- Turns the main belt pulley of a linear axis, driven by a second belt outside the bearings.
- Datum: middle of the main pulley; y runs toward the second belt.
- Main pulley: y -17.5 to 17.5, bore 16 H7 with a 5 mm keyway. Pull up to 1,560 N.
- Bearing 6902 (bore 15, width 7): y -29 to -22, with a loose spacer ring between it and the pulley.
- Bearing 6203 (bore 17, width 12, inner ring 24.4 outside): y 21 to 33.
- Outer pulley: y 44.25 to 68.75, bore 12 with a 4 mm keyway. Pull up to 307 N at y 60.5, opposite to the main belt's.
- 9.5 N m, reversing at every stroke, up to 1,200 rpm. The main pulley may have no backlash.
- Main pulley and bearings are fitted on the bench. 300 a year.

The two belts pull in opposite directions, one between the bearings and one outside, and both bend the middle the same way: 20.5 + 5 = 25.5 N m. The keyway leaves about 13 mm of the 16 mm seat, which gives some 118 MPa in bending and 22 MPa in shear. C45 yields above 300 MPa. But the bending reverses at every turn, so fatigue decides: reckoned on the full 16 mm it is 63 MPa, and normalised C45 bears some 290 MPa reversed, or about 116 MPa with a notch factor of 2.5 for keyway and press fit. The shaft holds 1.8 times over.

A 22 mm collar between pulley and 6203 locates both, so each is pressed on from its own end. The pulley's seat is 0.03 mm over size: the press fit takes up the play that a key alone would have when reversing.

The 15 mm journal begins 0.5 mm inside the pulley's face, so the spacer ring bears on the pulley and not on the shaft's step. The outer end drops to 12 mm for its pulley.

The shaft is turned from both ends and the keyways are milled. Then all seats are ground between the centre holes, which keeps them concentric. A grinding wheel can't reach into a sharp inner corner: it leaves a radius that can hold a pulley or the bearing off its shoulder, by up to the radius itself. So the 16, 17 and 12 mm seats each end at their shoulder in a relief groove 1 mm wide and 0.2 mm deep, turned before grinding. The most stressed groove is the one at the 12 mm step: on the 11.6 mm left there, 5 N m gives 33 MPa in bending and 9.5 N m gives 31 MPa in shear, together some 63 MPa. That is no more than in the middle, so with the same notch factor it too holds 1.8 times over.

CAD program (FreeCAD, mm):

```python
"""Drive shaft. It lies along z, which is the brief's y; z = 0 is the middle of the main pulley."""

import math
import FreeCAD as App
import Part
from FreeCAD import Vector

LEAD_IN = 0.5
CENTRE_HOLE = 2.5
MAIN_PULLEY_W = 35
SHORT_Y = 60.5
SHORT_FACE = 16.5
HUB_L = 8
PRESS_FIT = 0.01
HOUSING_W = 66
DRIVE_BEARING = (15, 28, 7, 19.2)  # 6902
FAR_BEARING = (17, 40, 12, 24.4)  # 6203
NEAR_SEAT_Y = -29
FAR_SEAT_Y = HOUSING_W / 2 - FAR_BEARING[2]
COLLAR_D = 22
STUB_D = 12
PULLEY_SEAT_D, PULLEY_FIT = 16, 0.03  # s6 in the pulley's H7, so that the key has no backlash
STUB_Y, SHAFT_END_Y = SHORT_Y - SHORT_FACE / 2 - HUB_L, SHORT_Y + SHORT_FACE / 2
MAIN_KEY = (5, 25, 3, 2.3)
STUB_KEY = (4, 16, 2.5, 1.8)
KEY_Y = SHORT_Y - 7
RELIEF_W, RELIEF_DEPTH = 1, 0.2  # the grinding wheel runs out here, before a shoulder
SIDES = (-1, 1)


def shaft_profile(steps):
    """Radius and z along a shaft of (diameter, from, to) steps, with a lead-in on each outer corner."""
    points = []
    for k, (d, start, end) in enumerate(steps):
        r = d / 2
        rises, falls = k == 0 or steps[k - 1][0] < d, k == len(steps) - 1 or steps[k + 1][0] < d
        shouldered = k == 0 or r - LEAD_IN > points[-1][0] + 0.1  # a low step is all lead-in
        points += [(r - LEAD_IN, start)] * shouldered + [(r, start + LEAD_IN)] if rises else [(r, start)]
        points += [(r, end - LEAD_IN), (r - LEAD_IN, end)] if falls else [(r, end)]
    return points


def shaft(steps, centres=()):
    """centres: the ends, -1 and 1, that keep a 60 degree centre hole."""
    ends = {-1: steps[0][1], 1: steps[-1][2]}
    profile = [(0, ends[-1]), *shaft_profile(steps), (0, ends[1]), (0, ends[-1])]
    wire = Part.makePolygon([Vector(r, 0, z) for r, z in profile])
    bar = Part.Face(wire).revolve(Vector(0, 0, 0), Vector(0, 0, 1), 360)
    for end in centres:
        bar = bar.cut(Part.makeCone(CENTRE_HOLE / 2, 0, CENTRE_HOLE * math.cos(math.radians(30)),
                                    Vector(0, 0, ends[end]), Vector(0, 0, -end)))
    return bar


PULLEY_SEAT_Y = LEAD_IN - MAIN_PULLEY_W / 2
DRIVE_STEPS = [(DRIVE_BEARING[0] + PRESS_FIT, NEAR_SEAT_Y, PULLEY_SEAT_Y), (PULLEY_SEAT_D + PULLEY_FIT, PULLEY_SEAT_Y, MAIN_PULLEY_W / 2),
               (COLLAR_D, MAIN_PULLEY_W / 2, FAR_SEAT_Y), (FAR_BEARING[0] + PRESS_FIT, FAR_SEAT_Y, STUB_Y), (STUB_D, STUB_Y, SHAFT_END_Y)]
DRIVE_KEYWAYS = [(MAIN_KEY, PULLEY_SEAT_D, 0), (STUB_KEY, STUB_D, KEY_Y)]
DRIVE_RELIEFS = [(PULLEY_SEAT_D + PULLEY_FIT, MAIN_PULLEY_W / 2 - RELIEF_W), (FAR_BEARING[0] + PRESS_FIT, FAR_SEAT_Y), (STUB_D, STUB_Y)]


def keyway(key, d, z):
    """The room of a DIN 6885 A key on the +x side of a shaft."""
    size, length, depth, _ = key
    x, r = d / 2 - depth, size / 2
    low, high = z - length / 2, z + length / 2
    a, b = Vector(x, r, low + r), Vector(x, r, high - r)
    c, e = Vector(x, -r, high - r), Vector(x, -r, low + r)
    slot = Part.Wire([
        Part.LineSegment(a, b).toShape(),
        Part.Arc(b, Vector(x, 0, high), c).toShape(),
        Part.LineSegment(c, e).toShape(),
        Part.Arc(e, Vector(x, 0, low), a).toShape(),
    ])
    return Part.Face(slot).extrude(Vector(size, 0, 0))


def relief(d, start):
    """The room of a relief groove in a seat of diameter d, from start along z."""
    base = Vector(0, 0, start)
    room = Part.makeCylinder(COLLAR_D / 2, RELIEF_W, base)
    return room.cut(Part.makeCylinder(d / 2 - RELIEF_DEPTH, RELIEF_W, base))


axle = shaft(DRIVE_STEPS, centres=SIDES)
for key in DRIVE_KEYWAYS:
    axle = axle.cut(keyway(*key))
for groove in DRIVE_RELIEFS:
    axle = axle.cut(relief(*groove))

result = axle
Part.show(result)
```
